This is one sloping face of a roof-shaped welded block that carries a leg's lower joint. Take the joint's foot point on the face as datum.

- Joint fork: flange 190, spigot 79.88 and 3 high, eight M12 screws on a 160 circle, at 34° and 53° to both sides of the slope line, uphill and downhill.
- Ridge: 107 mm uphill, where an opposite face meets this one. Both slope 30°. Seen from above and facing outward, this one falls to the left.
- Back plate: 20 thick, inner face 100 mm outward along the ridge, with notches 30.8 wide centred 48 and 170 down from the ridge.
- Side plate: 16 thick, at the lower edge 130 mm downhill, with upright fingers 30 wide at 0 and 60 mm outward.
- Base plate: the ridge rises 30° from it, and the joint centre is 176 above it; the joint is 105 off this face.

The leg pushes with 32 kN and pulls with 19. We build 36 a year.

The fork's position decides where the leg starts, so its seat must be true after welding. I laser-cut the face from 20 mm S355 and bevel it, and the 80 bore and eight M12 threads are finished once the block is welded. The 20 mm has room for up to 1.7 diameters of thread.

Two tabs, 30 wide and 20 long, enter the back plate's notches and set the face's height and slope without a fixture. Two notches in the lower edge, 30.8 wide, take the side plate's fingers in the same way.

The uphill edge is mitred to meet the opposite face. The low inner corner is cut along the base plate's plane, so it stands flat there and can be welded along its length. The face stops 100 mm outward of the fork's centre, 5 mm clear of the flange. Four plain 8 mm holes lie at 76 mm each way from the centre.

CAD program (CadQuery, mm):

```python
"""Block seat left. Z = 0 is its underside, so the joint's foot point lies at (0, 0, 20); +Y points outward along the ridge, and -X downhill."""

import math
import cadquery as cq


def sin(a): return math.sin(math.radians(a))


def cos(a): return math.cos(math.radians(a))


def ring(radius, angles): return [(radius * cos(a), radius * sin(a)) for a in angles]


def both(*points): return [(side * x, y) for x, y in points for side in ((1, -1) if x else (1,))]


LOWER_Z = 212
FOOT_FORK_H = 105
FOOT_T = 20
BASE_T = 16

# A welded block with two sloping seats. Its ridge is radial, and the joint centres lie on its X axis.
half = 145  # half the distance between them
rise = LOWER_Z - FOOT_T - BASE_T  # their height over the plate that the block stands on
tilt = 30  # of the ridge
slope = 30  # of the seats
fork = FOOT_FORK_H  # from a joint centre to its seat
t = 20  # plate thickness
outer = 120  # end of the seats along the ridge, away from the machine's axis
inner = -127
width = 205  # from the ridge to the eave, in plan
tabs = (48, 170)  # places of the seats' tabs, down the slope

TAB_W = 30
TAB_PLAY = 0.4
SIDE_T = 16
FINGERS_Y = (0, 60)
SEAT_HOLE_D, SEAT_HOLES = 8, both((76, 76), (76, -76))
FOOT_FORK_BOLTS = ring(80, (34, 53, 127, 146, 214, 233, 307, 326))
SPIGOT_D = 80

ridge = -(fork - half * sin(slope)) / cos(slope)
down = half * cos(slope) + ridge * sin(slope)
eave = width / cos(slope) - down

# The mitre at the ridge, and the face that stands on the plate; their normals point into the seat.
up = cq.Vector(cos(tilt) * sin(slope), sin(tilt), cos(tilt) * cos(slope))
seat_bevels = [
    cq.Plane(origin=(down, 0, t), normal=(-cos(slope), 0, sin(slope))),
    cq.Plane(origin=cq.Vector(0, 0, t + fork) - up * rise, normal=up),
]

part = (
    cq.Workplane("XY")
    .polyline([(-eave, inner), (down, inner), (down, outer - t), (-eave, outer - t)])
    .close()
    .extrude(t)
)
part = part.union(
    cq.Workplane("XY")
    .pushPoints([(down - s, outer - t / 2) for s in tabs])
    .rect(TAB_W, t)
    .extrude(t)
)
part = part.cut(
    cq.Workplane("XY")
    .pushPoints([(-eave, y) for y in FINGERS_Y])
    .rect(2 * SIDE_T / cos(slope) + 1, TAB_W + 2 * TAB_PLAY)
    .extrude(t)
)
for bevel in seat_bevels:
    part = part.intersect(cq.Workplane(bevel).rect(2000, 2000).extrude(1000))

# Spigot bore with a lead-in chamfer
part = (
    part.faces(">Z").workplane(origin=(0, 0, 0))
    .hole(SPIGOT_D)
    .faces(">Z").edges("%CIRCLE")
    .chamfer(0.5)
)

result = (
    part.faces(">Z").workplane(origin=(0, 0, 0))
    .pushPoints(FOOT_FORK_BOLTS)
    .hole(12)
    .faces(">Z").workplane(origin=(0, 0, 0))
    .pushPoints(SEAT_HOLES)
    .hole(SEAT_HOLE_D)
)
```
